This worm aims a water cannon and must hold the aim when the motor is off. 400 a year.

Its wheel is hardened steel, plain helical: 48 teeth, normal module 2.5, pressure angle 20 degrees, right-hand helix of 4.8 degrees, pitch radius 60.2 mm. The axes cross at right angles, 75 mm apart. The motor turns at 60 rpm and the wheel must do 7.5 degrees/s, with 150 N m, 240 at peak.

Along the worm, from the point nearest the wheel's axis: two ball bearings, 20 × 42 × 12, are centred at 52 mm each way. The worm goes in through their 42 mm bore. On one side the motor's tang, 8 mm thick, reaches from 72 back to 62 mm. On the other a spanner must be able to turn the worm by hand; a cover plate ends at 64 mm and a rubber cap leaves room to 75.

It runs in MoS2 grease.

Sixty rpm to 7.5 degrees/s is 48:1, so with 48 teeth the worm has one start. The centre distance leaves it a pitch radius of 14.8 mm, and the lead of 7.88 mm gives an angle of 4.8 degrees. It should hold when friction exceeds tan 4.8° × cos 20° = 0.08. Greased steel is usually above that, but MoS2 can bring it about as low, and vibration lower still, so a test is necessary.

A plain helical wheel touches the worm almost at a point, and the peak thrust is 240/0.0602 = 4 kN. The worm is therefore turned from 16MnCr5 and case-hardened, with polished flanks and ground journals.

The thread is 40 mm long and 34.6 mm across, so it passes the 42 mm bore. The 22.9 mm core forms shoulders that meet only the bearings' inner rings. One end has an 8.1 mm slot for the tang. The other is 15 mm across, with 12 mm spanner flats just outside the cover plate.

The part in CadQuery (millimetres):

```python
"""Worm."""

import math
import cadquery as cq

MODULE = 2.5
WHEEL_TEETH = 48
LEAD_ANGLE = 4.8
WORM_Y = -75
WORM_BOX = 58
WORM_LONG = 40
WORM_LEAD = math.pi * MODULE / math.cos(math.radians(LEAD_ANGLE))
WHEEL_PITCH_R = WHEEL_TEETH * WORM_LEAD / (2 * math.pi)
WORM_PITCH_R = -WORM_Y - WHEEL_PITCH_R
JOURNAL = 0.006
UP = (True, True, False)


def worm_blank(journal=10 + JOURNAL):
    root, tip, half, seat = WORM_PITCH_R - 1.25 * MODULE - 0.2, WORM_PITCH_R + MODULE, WORM_LONG / 2, WORM_BOX - 12
    chamfer = journal - 9.4
    return (
        cq.Workplane("XZ")
        .polyline([
            (0, -WORM_BOX - 16), (7.5 - 0.5, -WORM_BOX - 16), (7.5, -WORM_BOX - 16 + 0.5), (7.5, -WORM_BOX),
            (journal - chamfer, -WORM_BOX), (journal, -WORM_BOX + chamfer), (journal, -seat), (root, -seat),
            (root, -half - 3), (tip, -half), (tip, half), (root, half + 3),
            (root, seat), (journal, seat), (journal, WORM_BOX + 13 - chamfer), (journal - chamfer, WORM_BOX + 13),
            (0, WORM_BOX + 13),
        ])
        .close()
        .revolve(360, (0, 0, 0), (0, 1, 0))
    )


slope = math.tan(math.radians(20))
gap = [(WORM_PITCH_R + h * MODULE, s * (WORM_LEAD / 4 + h * MODULE * slope)) for h, s in ((-1.25, -1), (1.2, -1), (1.2, 1), (-1.25, 1))]
helix = cq.Wire.makeHelix(WORM_LEAD, WORM_LEAD, WORM_PITCH_R)
turn = cq.Workplane("XZ").polyline(gap).close().sweep(cq.Workplane(obj=helix), isFrenet=True)

# one start, right hand, meant to lock itself; case-hardened, and run in MoS2 grease
worm = worm_blank()
for k in range(-4, 4):
    worm = worm.cut(turn.translate((0, 0, k * WORM_LEAD)))

# slot for the motor's tang
worm = worm.cut(cq.Workplane("XY", origin=(0, 0, WORM_BOX + 3)).box(30, 8.1, 10, centered=UP))

# spanner flats, to work it by hand
worm = worm.cut(
    cq.Workplane("XY", origin=(0, 0, -WORM_BOX - 16))
    .pushPoints([(0, 11), (0, -11)])
    .box(30, 10, 10, centered=UP)
)

result = worm
```
